The tilt actuator of our portable solar tracker has a cast gear case, shut by a flat cast plate. Please design the seal between the two.

Datum is the lead screw's axis. Both faces are 62 mm wide and run from 22 mm behind the axis to 65 mm in front of it. The front corners are cut off by 11 x 11 mm, and all corners are rounded to 5 mm. The case's rim is 2.5 mm wide. Four M4 screws stand 24.5 mm to the sides and 14.5 mm before and behind the axis. Their bosses join the rim and reach in to 19 mm from the middle line.

Tightened, the joint closes to 0.4 mm. The strut's push, 4,200 N at most, presses it together. There is gear grease inside and rain outside, at -5 to 35 °C, and the actuator must meet IP54. We need 2,000 a year.

Grease wets the inner edge, so the gasket is NBR, which withstands it. It is flat and has one thickness, so a steel-rule die cuts it from sheet in one stroke.

The sheet is 0.5 mm thick. Closing the joint to 0.4 mm squeezes it by 0.1 / 0.5 = 20%. I keep it thin because the strut's push passes through this joint, and a thick soft layer would let the plate move under load.

The outline follows the two faces, 62 x 87 mm. The band is 3.5 mm wide against a rim of 2.5 mm, so the rim stays covered if the gasket lies a little off. Round each screw it widens into a pad that covers the boss, so that one piece serves rim and screw holes. The six 4.5 mm holes leave the M4 screws some play.

Your four screws alone don't safely seal the front of the joint. It runs 65 - 14.5 = 50.5 mm past the nearest of them, and only the stiffness of the plate, 6 mm thick, presses on the gasket there. A squeeze of 20% takes at least 1 N/mm2, or some 320 N on the rim in front of the bosses. Held at the four screws, the plate bends by about 0.1 mm under that, as much as the whole squeeze, so the front edge keeps about half of it at best.

So I ask the designers of case and plate for two more M4 screws, 19 mm to the sides and 56 mm in front of the axis. The case needs a 12 mm boss with a clearance hole for each, joined to the rim, and the plate an M4 thread through its 6 mm. The gasket has a 12 mm pad with a 4.5 mm hole at each.

Neighbouring screws round the front then stand 42 mm apart at most. The rim between two of them takes at least 42 x 2.5 x 1 = 105 N. Even a strip of the plate only 10 mm wide, resting on both screws, bends by 5 x 105 x 42^3 / (384 x 70,000 x 180) = 0.008 mm under that, so the gasket keeps over nine tenths of its squeeze. So thin a sheet can press harder, since friction on both faces keeps it from spreading. At 3 N/mm2 the strip bends by 3 x 0.008 = 0.024 mm, which still leaves over three quarters of the squeeze.

CAD program (CadQuery, mm):

```python
"""Case gasket. Between gear case and bearing plate, drawn at its free thickness"""

import math
import cadquery as cq

CASE_WIDTH = 62
CASE_FRONT = -65
CASE_BACK = 22
DECK_GASKET = 0.5
PORTS = [(x, y) for x in (-24.5, 24.5) for y in (-14.5, 14.5)]
FRONT_SCREWS, FRONT_PAD_D = [(x, -56) for x in (-19, 19)], 12  # they keep the plate from bending away in front
CLEAR = {2: 2.4, 3: 3.4, 4: 4.5, 5: 5.5, 6: 6.6, 8: 9}  # ISO 273 medium


def case_plan(inset=0, back=CASE_BACK):
    x = CASE_WIDTH / 2 - inset
    right = [
        (x - 11 + 0.6 * inset, CASE_FRONT + inset),
        (x, CASE_FRONT + 11 + 0.4 * inset),
        (x, back - inset),
    ]
    left = [(-px, py) for px, py in reversed(right)]
    return (
        cq.Workplane("XY")
        .polyline(right + left)
        .close()
        .extrude(DECK_GASKET)
        .edges("|Z")
        .fillet(5 - inset)
    )


def case_bosses():
    return (
        cq.Workplane("XY")
        .pushPoints([(x + math.copysign(3.2, x), y + math.copysign(2.9, y)) for x, y in PORTS])
        .rect(19.5, 19.5)
        .extrude(DECK_GASKET)
        .edges("|Z")
        .fillet(6.5)
    )


front_pads = cq.Workplane("XY").pushPoints(FRONT_SCREWS).circle(FRONT_PAD_D / 2).extrude(DECK_GASKET)
room = case_plan(3.5).cut(case_bosses()).cut(front_pads)
holes = cq.Workplane("XY").pushPoints(PORTS + FRONT_SCREWS).circle(CLEAR[4] / 2).extrude(DECK_GASKET)

result = case_plan().cut(room).cut(holes)
```
